A drone's tail has two sloping fins that unplug for transport. I need the upper surface of the right one.

All positions are aft of the root's leading edge and outboard of the root. The fin is 304 mm long. Its leading edge runs from 0 at the root to 84 mm at the tip; its trailing edge is straight, 177 mm aft. The section is symmetrical and 11% thick. A lower skin meets this one at the chord plane, and a separate cap closes the tip.

The moving surface lies between 25 mm outboard and the tip rib, 301 mm outboard. It is hinged 140 mm aft and swings 25 degrees each way. The fixed part's rear spar ends about 135 mm aft. Ribs stand 0, 22, 85, 190 and 301 mm outboard.

Air loads reach about 16 N on the fin. It stands in sun and rain. Make 100 a year.

With 16 N spread over the whole fin, stiffness in handling and low mass matter more than strength. I use 0.9 mm ASA, which the ribs hold in shape.

The skin is at most about 10 mm deep and tapers toward the tip, so it leaves a vacuum-forming tool easily. Such a tool is cheap enough for 100 a year.

The rear is routed away for the moving surface. The edge lies 135.5 mm aft, so it ends just past the rear spar and is bonded to it instead of flapping free. The cut begins 23 mm outboard, 2 mm before the surface's space does. It runs out through the tip, because only the 3 mm tip rib lies beyond the surface, and a strip of skin that narrow would break. Inboard of the cut the skin keeps its full chord.

The edge facing the hinge is thinned on the inside.

The model, in FreeCAD:

```python
"""Right upper fin skin."""

import math
import FreeCAD as App
import Part
from FreeCAD import Vector

SKIN = 0.9
BUTT = 0.18
SPAN = 304
LEAD = (0, 84)
TRAIL = (177, 177)
THICK = 0.11
FLAP = (25, 301)
HINGE_X = 140
COVE = 4.5


def steps(a, b, n):
    return [a + (b - a) * k / n for k in range(n + 1)]


def through(points):
    curve = Part.BSplineCurve()
    curve.interpolate(Points=points, Parameters=[float(k) for k in range(len(points))])
    return curve.toShape()


def edges_at(y):
    share = y / SPAN
    return [a + (b - a) * share for a, b in (LEAD, TRAIL)]


def foil_point(y, u, grow=0):
    """A point of the four-digit NACA section at share u of the chord, on the upper side, grow outside the skin."""
    lead, trail = edges_at(y)
    chord = trail - lead - 2 * SKIN

    def inside(u):
        half = 5 * (THICK - 2 * SKIN / chord) * (0.2969 * math.sqrt(u) - 0.126 * u - 0.3516 * u ** 2 + 0.2843 * u ** 3 - 0.1036 * u ** 4)
        return Vector(lead + SKIN + chord * u, y, chord * half)

    along = (inside(u + 1e-4) - inside(u - 1e-4)).normalize() if u else Vector(0, 0, 1)
    return inside(u) + Vector(-along.z, 0, along.x) * (SKIN + grow)


def foil_side(y, grow=0):
    return [foil_point(y, (k / 14) ** 2, grow) for k in range(15)]


def height(x, y, grow=0):
    lead, trail = edges_at(y)
    return foil_point(y, (x - lead - SKIN) / (trail - lead - 2 * SKIN), grow).z


def skin_section(y):
    outer, inner = foil_side(y), foil_side(y, -SKIN)
    tail = Vector(edges_at(y)[1], y, 0)
    return Part.Wire([
        through(outer),
        Part.makeLine(outer[-1], tail),
        Part.makeLine(tail, inner[-1]),
        through(inner[::-1]),
        Part.makeLine(inner[0], outer[0]),
    ])


shell = Part.makeLoft([skin_section(y) for y in (0, SPAN - BUTT / 2)], True, True)
shell = shell.common(Part.makeBox(200, SPAN + 20, 50, Vector(-10, -10, BUTT / 2)))

# What is routed out of the skin for the control surface
lip = HINGE_X - COVE
start, end = FLAP[0] - 2, FLAP[1] + 20
cutout = Part.makeBox(100, end - start, 50, Vector(lip, start, -25))
cutout = cutout.makeFillet(2, [e for e in cutout.Edges if e.BoundBox.ZLength > 49])
shell = shell.cut(cutout)

# the lip is eased on the inside for the control surface's nose
sections = []
for y in steps(FLAP[0] - 1, FLAP[1] + 1, 2):
    corners = [Vector(x, y, height(x, y, -deep)) for x, deep in ((lip - 1.2, SKIN + 0.1), (lip + 0.3, SKIN - 0.35), (lip + 0.3, SKIN + 0.5))]
    sections.append(Part.makePolygon(corners + corners[:1]))
shell = shell.cut(Part.makeLoft(sections, True, False))

result = shell
Part.show(result)
```
